- The driven side of a robot's knee fork: it passes the knee's torque from a gear hub to the shank.
- Datum: knee axis, on the side face of the shank's base; x runs down the shank.
- Gear hub: 30 mm across, standing 1.5 mm proud of the datum face, with four M4 threads at 45° and two 4 mm dowel holes, 6 mm deep, at 0° and 180°, all on a 22 mm circle.
- Shank base: 30 mm wide, from x = 47 to 60, with an M5 thread at x = 53.5 and dowels 10.5 mm either side of it.
- Torque: 62 N m rated, 89 N m peak, both ways.
- Grass, stones and dust brush past it.
- Six a year. The shank must stay square to the knee axis.

Torque enters and leaves through small dowels, so bearing pressure picks the metal. At 89 N m each hub dowel carries 89 / 0.022 = 4.0 kN on about 4 mm of its length, or 250 MPa. That calls for 7075-T6, milled from both sides and painted. The inner face, the recess and the holes are masked, because the recess has only 0.05 mm of play on the hub and a coat of paint would fill it.

The plate is 6 mm thick. A recess 1.5 mm deep and 30.05 mm wide centres it on the hub, and the dowels are pressed into the 4.5 mm behind. The head is 46 mm wide, which leaves 8 mm of metal round the recess, and the plate tapers to 32 mm at the base. Countersunk screws keep the outside smooth in grass.

Both plates of the fork are first screwed to the base on a mandrel through their pivot seats, so the shank comes out square. The two dowel holes at the shank are then drilled and reamed through plate and base together, and the plate's are opened to a slip fit. Plates and base stay a matched set. There is also a 6 mm hole on the axis.

CAD program (build123d, mm):

```python
"""Drive fork plate."""

from collections import namedtuple
from math import cos, pi, radians, sin, tan
from build123d import *

LEAD_IN = 0.5
TIGHT = 0.02
BEARINGS = {"6002": (15, 32, 9), "6901": (12, 24, 6), "6905": (25, 42, 9), "16006": (30, 55, 9), "7200": (10, 30, 9),
            "30202": (15, 35, 11.75), "HK1210": (12, 16, 10), "HK1212": (12, 18, 12)}  # bore, outside, width
CLEARANCE = {3: 3.4, 4: 4.5, 5: 5.5, 6: 6.6, 8: 9}
SUNK = 2.24  # ISO 10642 head over the thread's diameter
FORK_T, FORK_R, FORK_SINK, FORK_PCD = 6, 23, 1.5, 22
FORK_WAIST, BASE_TOP, BASE_END, BASE_W = 42, 47, 60, 30
BASE_DOWELS = (-10.5, 10.5)  # beside the screw of each fork plate
FACING = {"+Z": Rot(0, 0, 0), "-Z": Rot(180, 0, 0), "+X": Rot(0, 90, 0), "-X": Rot(0, -90, 0), "+Y": Rot(-90, 0, 0), "-Y": Rot(90, 0, 0)}


def at(x, y, z, facing="+Z"):
    """A place whose own z points the way named."""
    return Pos(x, y, z) * FACING[facing]


def circle_of(pcd, angles, place=Pos()):
    return [place * Pos(pcd / 2 * cos(radians(a)), pcd / 2 * sin(radians(a))) for a in angles]


Holes = namedtuple("Holes", "kind places d depth blind head pitch", defaults=(False, None, None))
POINT = tan(radians(20)) / 2  # height of a 140 degree drill point over its diameter


def drilled(places, d, depth, blind=False, head=None):
    return Holes("drilled", places, d, depth, blind, head)


def reamed(places, d, depth, blind=False):
    return Holes("reamed", places, d, depth, blind)


def bored(places, d, depth):
    """A seat with a flat floor and a lead-in."""
    return Holes("bored", places, d, depth)


def pilot_of(row):
    """Diameter and full depth of the drill that goes first."""
    if row.kind == "tapped":
        return round(row.d - row.pitch, 2), row.depth + 2 * row.pitch * row.blind
    if row.kind == "reamed":
        return round(row.d - 0.2, 1), row.depth + 0.6 * row.blind
    return row.d, row.depth


def mouth_of(row):
    """Diameter of the 90 degree chamfer or countersink, if there is one."""
    if isinstance(row.head, (int, float)):
        return row.head
    if row.head == "sunk":
        return SUNK * next(d for d in CLEARANCE if CLEARANCE[d] == row.d)
    return row.d + 2 * LEAD_IN if row.kind in ("bored", "reamed", "lead-in") and row.head != "plain" else None


def cut_holes(table):
    """Cuts a table of holes from the part that is being built."""
    for row in table:
        r, (pilot, deep), mouth = row.d / 2, pilot_of(row), mouth_of(row)
        if mouth:
            side = [(mouth / 2, 0), (r, r - mouth / 2)]
        elif isinstance(row.head, tuple):
            side = [(row.head[0] / 2, 0), (row.head[0] / 2, -row.head[1]), (r, -row.head[1])]
        else:
            side = [(r, 0)]
        side.append((r, -row.depth))
        if deep > row.depth:
            side += [(pilot / 2, -row.depth), (pilot / 2, -deep)]
        outline = [(0, 0), *side, (0, -deep - POINT * pilot * row.blind)]
        cutter = Solid.revolve(Face(Wire.make_polygon([(x, 0, z) for x, z in outline])), 360, Axis.Z)
        with Locations(*row.places):
            add(cutter, mode=Mode.SUBTRACT)


def rounded_outline(points):
    """A face in XY through corners (x, y) or (x, y, radius)."""
    face = Face(Wire.make_polygon([p[:2] for p in points]))
    for x, y, *radius in points:
        if radius:
            face = face.fillet_2d(radius[0], [face.vertices().sort_by_distance((x, y, 0))[0]])
    return face if face.normal_at().Z > 0 else -face


DIAGONALS = (45, 135, 225, 315)
OPPOSITE = (0, 180)
HUB_D = BEARINGS["16006"][0]
BASE_SCREW_AT = (BASE_TOP + BASE_END) / 2
FORK_HOLES = [drilled([at(BASE_SCREW_AT, 0, FORK_T)], CLEARANCE[5], FORK_T, head="sunk"), reamed([at(BASE_SCREW_AT, y, 0, "-Z") for y in BASE_DOWELS], 4, FORK_T)]
DRIVE_PLATE_HOLES = FORK_HOLES + [bored([at(0, 0, 0, "-Z")], HUB_D + 0.05, FORK_SINK), drilled([at(0, 0, FORK_T)], 6, FORK_T),
                                  reamed(circle_of(FORK_PCD, OPPOSITE, at(0, 0, FORK_SINK, "-Z")), 4 - TIGHT, FORK_T - FORK_SINK),
                                  drilled(circle_of(FORK_PCD, DIAGONALS, at(0, 0, FORK_T)), CLEARANCE[4], FORK_T, head="sunk")]
holes = DRIVE_PLATE_HOLES

half = [(-FORK_R, FORK_R * tan(pi / 8), 8), (-FORK_R * tan(pi / 8), FORK_R, 8), (FORK_WAIST, FORK_R, 8), (BASE_END, BASE_W / 2 + 1)]
with BuildPart() as plate:
    extrude(rounded_outline(half + [(x, -y, *r) for x, y, *r in half[::-1]]), amount=FORK_T)
    cut_holes(holes)

result = plate.part
```
